Gripper fingers need a replaceable soft face that holds parts of up to 0.7 kg by friction, from thin sheet to 10 mm wide, and slim upright pins as well. Measured from the gripping face and the fingertip, the finger's seat is 15 mm wide and 7 mm behind the face, under a ledge at height 20, with its lowest 2.4 mm cut back to 8.5 mm and lower corners of 2.4 mm radius, and a single M3 thread at height 13.4 takes an M3x8 button-head screw with a head 1.65 mm high. Each pad presses with up to 75 N, the facing pad is 12 mm away when open, and with two per gripper we need 1,200 a year plus spares.

TPU gives friction and stands up to sharp edges; the flat inside the rounded edges is 11.8 × 18.2 mm, less 47 mm² for the screw's recess and the vee, so 75 N on work that covers it is only 0.45 MPa. The pad is moulded, parting at its back, so its sides taper by 1 degree toward the gripping face.

One screw would let the pad turn. Its top edge therefore lies 0.1 mm under the finger's ledge, and a toe 8.5 mm thick tucks into the step at the tip.

The screw's recess is 2.4 mm deep, so the head lies 0.75 mm below the face and cannot touch the work. That leaves 4.6 mm of TPU under the head, and 3.4 mm of the screw in the finger.

An upright vee, 1.4 mm wide and 0.7 mm deep, runs the full height, broken only by the screw's recess, and centres slim pins. The front edges are rounded by 1.5 mm at the sides and foot.

The model, in FreeCAD:

```python
"""Pad."""

import math

import FreeCAD as App
import Part
from FreeCAD import Vector

DRAFT = 1
FINGER_W = 15
TIP_R = 2.4
PAD_T, PAD_H, TOE_T, PAD_R, PAD_PLAY = 7, 20, 8.5, 1.5, 0.1
VEE_W, VEE_DEPTH = 1.4, 0.7
PAD_SCREW_Z, PAD_SINK_D, PAD_SINK = 13.4, 6.2, 2.4
CLEAR = {1.6: 1.8, 2.5: 2.9, 3: 3.4, 4: 4.5, 6: 6.6}


def outline(x, inset):
    """The outline of the pad at this x, with its two lower corners rounded."""
    y, low, high = FINGER_W / 2 - inset, inset, PAD_H - PAD_PLAY - inset
    yc = FINGER_W / 2 - TIP_R
    d = (TIP_R - inset) * math.sqrt(0.5)
    a, b = Vector(x, -y, high), Vector(x, -y, TIP_R)
    c, e = Vector(x, -yc, low), Vector(x, yc, low)
    f, g = Vector(x, y, TIP_R), Vector(x, y, high)
    return Part.Wire([
        Part.LineSegment(a, b).toShape(),
        Part.Arc(b, Vector(x, -yc - d, TIP_R - d), c).toShape(),
        Part.LineSegment(c, e).toShape(),
        Part.Arc(e, Vector(x, yc + d, TIP_R - d), f).toShape(),
        Part.LineSegment(f, g).toShape(),
        Part.LineSegment(g, a).toShape(),
    ])


back = outline(PAD_T, 0)
front = outline(0, PAD_T * math.tan(math.radians(DRAFT)))
pad = Part.makeLoft([back, front], True, True)

# all edges of the front face but the top one
rim = [
    e for e in pad.Edges
    if all(abs(v.X) < 1e-4 for v in e.Vertexes) and e.CenterOfMass.z < PAD_H - 1
]
pad = pad.makeFillet(PAD_R, rim)

toe = Part.Face(back).extrude(Vector(TOE_T - PAD_T, 0, 0))
toe = toe.common(
    Part.makeBox(TOE_T, 2 * FINGER_W, 2 * (TIP_R - PAD_PLAY),
                 Vector(0, -FINGER_W, -(TIP_R - PAD_PLAY)))
)
pad = pad.fuse(toe).removeSplitter()

# vee for thin round work
vee = Part.Face(Part.makePolygon([
    Vector(0, -VEE_W / 2, 0),
    Vector(VEE_DEPTH, 0, 0),
    Vector(0, VEE_W / 2, 0),
    Vector(0, -VEE_W / 2, 0),
])).extrude(Vector(0, 0, PAD_H))
pad = pad.cut(vee)

screw = Vector(0, 0, PAD_SCREW_Z)
inward = Vector(1, 0, 0)
pad = pad.cut(Part.makeCone(PAD_SINK_D / 2, PAD_SINK_D / 2 - 0.1, PAD_SINK, screw, inward))
pad = pad.cut(Part.makeCone(CLEAR[3] / 2 + 0.05, CLEAR[3] / 2 - 0.1, PAD_T, screw, inward))

result = pad
Part.show(result)
```
